Needed: the visible tube of a large dummy camera, which points at the visitors from the front of an exhibit. Two are made a year.

At the rear it joins a mounting flange, and at the front a ring that holds a window. Both have a spigot of Ø139.5 mm, 12 mm long, that goes inside the tube. Their shoulders are 198 mm apart and should close against the tube's ends without a gap.

The flange's screw heads stand round the tube, and their inner edges lie on Ø150. A driver must still reach them.

The front ring with its window weighs about 0.3 kg, and somebody may knock the front end with 20 N. The surface is seen from close by and should look smooth and round. The exhibit is lifted by hand, so spare mass is unwelcome.

The spigots point to a stock size: 6061 tube of 150 × 5 has a bore of 140. The 0.5 mm of play on the diameter takes the glue, but it doesn't cover every tube: at this size a stock bore can be more than 0.5 mm under its nominal size, ovality included, and then the spigots won't go in. So the bore is measured first. If it is under 139.7 mm anywhere, it is skimmed to 140 before the outside is turned; otherwise I leave it as drawn.

The outside is turned down to Ø144. This clears the screw heads by 3 mm a side, and gives a true, clean surface for paint. The wall that remains is 2 mm, and the tube weighs 0.48 kg where the raw stock would weigh 1.2.

Strength isn't the question. A 20 N knock at the end gives about 4 N m, and with a section modulus of 31,000 mm³ the stress is 0.13 MPa. Rolled sheet would be lighter still, but it would show a seam and need a roundness that is hard to get by hand. Both ends are faced square, 198 mm apart, so the shoulders close on them.

The part in build123d (millimetres):

```python
"""Large barrel."""

from collections import namedtuple
from build123d import *

Barrel = namedtuple("Barrel", "x length flange tube ring aperture holes")
LARGE = Barrel(32, 211, 168, 144, 158, 112, 36)
BARREL_WALL = 2
FLANGE_T = 3
RING_T = 10


def barrel_length(barrel):
    return barrel.length - FLANGE_T - RING_T


d = LARGE.tube
bore = LARGE.tube - 2 * BARREL_WALL
length = barrel_length(LARGE)

with BuildPart() as part:
    with BuildSketch():
        Circle(d / 2)
        if bore:
            Circle(bore / 2, mode=Mode.SUBTRACT)
    extrude(amount=length)

result = part.part
```
